This gasket keeps splashes and damp out of a box of laser optics, under a lid that only the maker opens.
- It lies in a groove 2.6 mm wide and 1.35 mm deep. The groove's centreline is a rounded rectangle, 72.6 x 40.6 mm with 7.8 mm corner radii.
- The lid is 2 mm aluminium sheet and comes to rest on the metal beside the groove.
- Only four M2 screws hold the lid, outside the groove, at the corners of an 87 x 39 mm rectangle. The gasket mustn't push hard enough to bow the lid between them.
- It must seal to IP54 from 15 to 30 °C and stay squeezed for years.
- 200 a year are needed.

With screws 87 mm apart on a 2 mm lid, the gasket has to be soft. I use closed-cell EPDM sponge: the closed cells keep water out, and it yields under a light push.

The section is 2 x 2 mm. With the lid resting on metal, the groove leaves it 1.35 mm of height, a squeeze of 32%. Solid rubber of the same section wouldn't go in at all, because its 4.0 mm² can't shrink into the groove's 3.5 mm². The sponge can, as the gas in its cells compresses. The 2 mm width leaves 0.3 mm on each side, so the ring drops in without being stretched and has room to spread.

It is one closed ring that follows the groove's centreline, so there is no joint to leak. Laser cutting from flat sheet needs no tool, which suits 200 a year, and the sheet gives an even thickness all round.

The part in build123d (millimetres):

```python
"""Lid gasket."""

from build123d import *

CAVITY_L = 68
CAVITY_W = 36
CAVITY_R = 5.5
GASKET_OFFSET = 2.3
GASKET_W = 2
GASKET_T = 2


def cavity_outline(grow=0):
    with BuildSketch() as outline:
        RectangleRounded(CAVITY_L + 2 * grow, CAVITY_W + 2 * grow, CAVITY_R + grow)
    return outline.sketch


def gasket_band(width):
    with BuildSketch() as band:
        add(cavity_outline(GASKET_OFFSET + width / 2))
        add(cavity_outline(GASKET_OFFSET - width / 2), mode=Mode.SUBTRACT)
    return band.sketch


with BuildPart() as gasket:
    extrude(gasket_band(GASKET_W), GASKET_T)

result = gasket.part
```
